- Closes a suction chamber in a window robot, leads its air into a fan impeller and is the floor of the fan's housing.
- Datum: the impeller's axis; z from the glass.
- Chamber rim at z 36: 40 x 89 mm outside, 2 mm wide, corners of 8 mm radius, but 22 mm at +x, -y. A 2 mm foam gasket lies on it.
- Four bosses end at z 37.4, at (±24.5, ±33), with pilots for 2.9 mm tapping screws.
- Fan housing: stands at z 39.2, 72 mm outside and 68.4 mm inside, with ears over the same screws. It must be centred.
- Impeller: its intake collar has a bore of 36.4 mm from z 40.2 up; a flat shroud follows at z 42.5. It turns at 24,000 rpm and must not touch.
- Suction 2.8 kPa, about 10 N on the lid; damp air.
- 50,000 a year.

With 10 N spread over it and four screws, a 1.8 mm ABS plate is enough. It is moulded in a straight pull and fills the height between bosses and housing.

Its plan joins a 72.6 mm circle, the chamber's outline and four ears. Below, a spigot 2.6 mm deep enters the chamber's rim with 0.25 mm of play; its one rounder corner keys the lid. Above, a ring 68 mm across and 1.5 mm high centres the fan housing. So the housing is placed by the lid and not by its screws' clearance holes. Both spigots are thin walls of 1.2 mm, not solid steps, so the plate doesn't sink.

The inlet is 32 mm across, with a flared mouth. Its collar rises to z 42, 1.8 mm into the impeller's intake, with a gap of about 0.9 mm all round. Air that leaks back from the fan must pass that gap and turn, and the impeller still has room to run.

CAD program (CadQuery, mm):

```python
"""Plenum lid."""

from math import atan2, degrees, hypot, radians, tan
import cadquery as cq

WALL = 2
DRAFT = 1
BOSS_D = 6
CLEAR_D = 3.3
PLENUM_W = 40
PLENUM_L = 89
PLENUM_CORNER = 8
GASKET_W = 3
PLENUM_RELIEF = 22  # one corner is rounder: it clears a gear case beside the chamber, and keys the lid
DECK_LID_Z, FAN_WALL = 37.4, 1.8
FAN_Z = DECK_LID_Z + FAN_WALL
FAN_SCREWS = [(x, y) for x in (-24.5, 24.5) for y in (-33, 33)]
DRUM_R = 36
INLET_D = 32
SHROUD_Z = 42.5


def drafted(sketch, root, tip, angle=DRAFT):
    """Extrudes a sketch from the height root to the height tip, narrowing by the draft."""
    body = cq.Workplane("XY").placeSketch(sketch).extrude(abs(tip - root), taper=angle)
    return (body if tip > root else body.mirror("XY")).translate((0, 0, root))


def post(d, root, tip, angle=DRAFT):
    """Round boss or pocket, d across at the tip and wider by the draft at the root."""
    height = abs(tip - root)
    cone = cq.Solid.makeCone(
        d / 2 + height * tan(radians(angle)), d / 2, height,
        cq.Vector(0, 0, root), cq.Vector(0, 0, 1 if tip > root else -1),
    )
    return cq.Workplane(obj=cone)


def holes(places, d, z0, z1):
    """Straight holes between two heights."""
    return cq.Workplane("XY", origin=(0, 0, z0)).pushPoints(places).circle(d / 2).extrude(z1 - z0)


def plenum_outline(grow=0):
    return (
        cq.Sketch()
        .rect(PLENUM_W + 2 * grow, PLENUM_L + 2 * grow)
        .vertices(">X and <Y")
        .fillet(PLENUM_RELIEF + grow)
        .reset()
        .vertices("<X or >Y")
        .fillet(PLENUM_CORNER + grow)
        .reset()
    )


def make_plenum_lid():
    deck = cq.Workplane("XY", origin=(0, 0, DECK_LID_Z))
    lid = deck.circle(DRUM_R + 0.3).extrude(FAN_WALL)
    lid = lid.union(deck.placeSketch(plenum_outline(GASKET_W - WALL)).extrude(FAN_WALL))
    for x, y in FAN_SCREWS:
        ear = (
            deck.center(0.9 * x, 0.9 * y)
            .slot2D(0.2 * hypot(x, y) + BOSS_D + 1, BOSS_D + 1, degrees(atan2(y, x)))
            .extrude(FAN_WALL)
        )
        lid = lid.union(ear)

    return (
        lid
        .union(drafted(plenum_outline(-WALL - 0.25), DECK_LID_Z, DECK_LID_Z - 2.6))  # spigot in the plenum's wall
        .cut(drafted(plenum_outline(-WALL - 1.45), DECK_LID_Z - 2.6, DECK_LID_Z))
        .union(post(2 * (DRUM_R - FAN_WALL - 0.2), FAN_Z, FAN_Z + 1.5))  # spigot in the fan's housing
        .cut(post(2 * (DRUM_R - FAN_WALL - 1.4), FAN_Z + 1.5, FAN_Z))
        .union(post(INLET_D + 2.6, FAN_Z, SHROUD_Z - 0.5))
        .cut(post(INLET_D, DECK_LID_Z, SHROUD_Z - 0.5))
        .cut(post(INLET_D + 0.1, DECK_LID_Z, DECK_LID_Z + 1, 22))
        .cut(holes(FAN_SCREWS, CLEAR_D, DECK_LID_Z, FAN_Z))
    )


result = make_plenum_lid()
```
